- An upright holder for the order tag on an assembly fixture.
- The tag is a stiff plate up to 5 mm thick with an 8.5 mm hole. It drops on from above and is lifted off with gloves on, so it must hang at least 12 mm above the fixture.
- It stands on an aluminium plate, 12.7 mm thick. Nothing may show underneath, because the plate lies on a flat sheet.
- A seat block's side is 15 mm from the peg's axis; the plate's edge is 19 mm away on the other side.
- Knocks: 200 N sideways at the tip.
- Handled daily, no paint that can chip. 300 needed each year.

A turned pin does this in one piece. Stainless 303 cuts freely and needs no coating that gloves and tags would wear off.

The lower part is 13 mm across and 14 mm high; it holds the tag up so that fingers fit under it. A short cone then leads to an 8 mm neck, and the tag settles on that cone. The neck's straight part is 6 mm long, and above it the tip tapers to 4 mm so that the hole finds it easily. The total height is 27 mm.

Below the shoulder a 10.04 mm shank presses into a 10 mm hole. It is 11 mm long, so it ends 1.7 mm inside the plate. A knock of 200 N at the tip gives 5.4 N m at the shank, or 54 MPa, and 44 MPa at the foot of the neck. Neither will bend it.

CAD program (build123d, mm):

```python
"""Peg."""

from build123d import *

PEG_SHANK = 10


def outline(*corners):
    """A face through corners (x, y) or (x, y, radius)."""
    points = [c[:2] for c in corners]
    if sum(a[0] * b[1] - a[1] * b[0] for a, b in zip(points, points[1:] + points[:1])) < 0:
        points.reverse()
    with BuildSketch(mode=Mode.PRIVATE) as sketch:
        Polygon(*points, align=None)
        for x, y, r in (c for c in corners if len(c) == 3):
            fillet(sketch.vertices().sort_by_distance((x, y, 0))[0], r)
    return sketch.sketch


def turned(*corners, mode=Mode.ADD):
    """A section of (diameter, z) corners, revolved about z."""
    revolve(Plane.XZ * outline(*[(c[0] / 2, *c[1:]) for c in corners]), Axis.Z, mode=mode)


shank = PEG_SHANK + 0.04
with BuildPart() as p:
    turned((0, -11), (shank - 1, -11), (shank, -10), (shank, 0), (13, 0), (13, 14), (8, 16), (8, 22), (4, 27), (0, 27))

result = p.part
```
